Background: each rubber track of a load carrier runs round a frame of two upright side plates. This part closes the frame's top and ties the plates together.

Requirements, with x rearward along the machine and z from the ground:

- Side plates 110 apart inside, upper edges at z 216 from x -314, each with a notch 9.4 wide and 5 deep at x 58. From x 290 the outer one's edge lies at z 213, under a folded cap that is welded to it and to this part; the inner one ends at x 425.
- A tensioning cylinder hangs below on two M10 screws at x -105 and 22, mid-width. It pushes up to 18.5 kN along the frame, into a wall fixed below at x -125.
- Idler wheel: 210 across, 25 thick, axis at x 470, z 150; it can move 37 forward.
- Round the idler, the track's guide horns reach in to 79 from its axis, 20 to 28 either side of mid-width.
- The idler's fork slides beneath, its upper edges at z 210.
- Mud and water; 300 a year.

The part must tie the frame without touching the idler or the horns that pass round it. It is a flat S355 plate, 5 mm thick, laser-cut, welded in and painted with the frame. Set flush at z 216, it leaves 1 mm above the fork and so guides it from above.

It ends at x 470. With the idler fully forward, the horn tips there are at 150 + √(79² - 37²) = 220, 4 above the plate. Further back they would come down onto it.

A slot 45 wide, open to the rear from x 328, gives the idler 10 on each side. Of the two arms beside it, the inner one stands free over its last 45, past the end of the inner side plate. Tabs 9 wide at x 58 enter the notches and place the plate for welding.

Two 11 mm holes take the cylinder's screws. Even if the plate carried the whole thrust past one of these holes, it would see 18,500 / (99 x 5) = 37 MPa.

CAD program (CadQuery, mm):

```python
"""Frame top. x is the machine's, y runs from mid-width, and z from the plate's underside, which lies 211 above the ground."""

import cadquery as cq

IDLER_X = 470
CORE_R = 105
IDLER_D = 2 * CORE_R
IDLER_T = 25
FRAME_GAP = 110
FRAME_T = 8
FRAME_NOSE_TOP_X = -314
FRAME_END_X = 513
FRAME_LID_T = 5
FRAME_TAB_X = 58
FRAME_TAB_W = 9
TENSION_BACK = 25
RECOIL = 12
CYLINDER_SCREW_XS = (-105, 22)
CLEAR = {3: 3.4, 4: 4.5, 5: 5.5, 6: 6.6, 8: 9, 10: 11, 12: 13.5, 16: 17, 20: 21}

front, slot_x = FRAME_NOSE_TOP_X, IDLER_X - TENSION_BACK - RECOIL - IDLER_D / 2

tabs = (
    cq.Workplane("XY")
    .center(FRAME_TAB_X, 0)
    .rect(FRAME_TAB_W, FRAME_GAP + FRAME_T)
    .extrude(FRAME_LID_T)
)

# way for the idler
idler_way = (
    cq.Workplane("XY", origin=(slot_x, 0, 0))
    .box(FRAME_END_X - slot_x, IDLER_T + 20, FRAME_LID_T, centered=(False, True, False))
    .edges("|Z and <X")
    .fillet(10)
)

top = (
    cq.Workplane("XY", origin=(front, 0, 0))
    .box(IDLER_X - front, FRAME_GAP, FRAME_LID_T, centered=(False, True, False))
    .union(tabs)
    .cut(idler_way)
    .faces(">Z")
    .workplane(origin=(0, 0, 0))
    .pushPoints([(x, 0) for x in CYLINDER_SCREW_XS])
    .hole(CLEAR[10])
)

result = top
```
